Cables rise through the hollow waist drive of a robot. Something must line that passage, turn with the upper part and keep the gear grease off the cables.

Heights are from the floor of the turntable's well, on the waist axis.
- Well: 100 mm bore, with an O-ring recess 108.4 mm across at its mouth; four M6 threads on a 124 mm circle; a grease plug 100 mm from the axis
- Drive: 112 mm bore on the way down
- Lip seal 100 × 120 × 12 mm, from −218 to −230 mm; the fixed housing round it ends at −248 mm, and the cables must leave below that
- Inside: a cable grommet and a bushing, both for an 84 mm bore
- Turns ±170° at up to 85°/s; no load except the cables
- 150 needed a year

Seal and grommet settle both diameters: 100 mm outside and 84 inside, which leaves an 8 mm wall. I turn it from hollow C45 bar, which saves drilling a 266 mm long hole out of solid.

One outside diameter, held to h8, serves as the pilot in the well and as the track for the seal. At 85°/s the lip slides at only 0.07 m/s, so I leave the track unhardened. The Ra 1.6 µm that does for the pilot is twice the roughest that suits the lip: it would wear the lip, and turning marks can lead grease past it. So I have the track plunge-ground to Ra 0.2 to 0.8 µm from −210 to −235 mm. At the lower end, a 1.5 mm chamfer like those on the other edges would be too small and too steep for the lip: it narrows the end to 97 mm at 45°, where a 100 mm shaft should start at 94.5 mm and widen at 15 to 30°. So the end has a 20° lead from 94.5 mm, 7.5 mm long, with its edges rounded to 1 mm.

The tube ends at −258 mm, 10 mm below the housing, so the cables cannot rub on its edge. It clears the drive's bore by 6 mm all round.

At the top, a flange 140 mm across and 8 mm thick covers the O-ring recess, takes four M6 screws and stays clear of the grease plug. The surface is blackened.

The part in CadQuery (millimetres):

```python
"""Cable tube."""

import math
import cadquery as cq

SPIGOT_PLAY = 0.04
CLEARANCE = {3: 3.4, 4: 4.5, 5: 5.5, 6: 6.6, 8: 9, 10: 11, 12: 13.5, 16: 17.5, 20: 22}
WAIST_MOTOR_Z = 448
TUBE_D = 100
TUBE_BORE = 84
TUBE_FLANGE = (140, 8)
TUBE_CIRCLE = 124
LEAD_D, LEAD_ANGLE, LEAD_EDGE = 94.5, 20, 1  # the end that enters the lip seal: its diameter, the angle at which it widens, the radius of its edges
WELL_FLOOR = 700

# The lip seal's track, from z = -235 to -210, is plunge-ground to Ra 0.2 to 0.8
start = WAIST_MOTOR_Z - 6 - WELL_FLOOR
edge = 1.5
outside = (TUBE_D - SPIGOT_PLAY) / 2
bore = TUBE_BORE / 2
flange, top = TUBE_FLANGE[0] / 2, TUBE_FLANGE[1]
lead_end = start + (outside - LEAD_D / 2) / math.tan(math.radians(LEAD_ANGLE))

tube = (
    cq.Workplane("XZ")
    .polyline([
        (LEAD_D / 2, start),
        (outside, lead_end),
        (outside, 0),
        (flange - edge, 0),
        (flange, edge),
        (flange, top - edge),
        (flange - edge, top),
        (bore + edge, top),
        (bore, top - edge),
        (bore, start + edge),
        (bore + edge, start),
    ])
    .close()
    .revolve(360, (0, 0, 0), (0, 1, 0))
)

# the lead's two edges, not the bore's
tube = (
    tube.edges("%CIRCLE")
    .filter(lambda e: e.Center().z < start + 9 and e.radius() > LEAD_D / 2 - 1)
    .fillet(LEAD_EDGE)
)

result = (
    tube.faces(">Z")
    .workplane(origin=(0, 0, 0))
    .polarArray(TUBE_CIRCLE / 2, 45, 360, 4)
    .hole(CLEARANCE[6], top + 2)
)
```
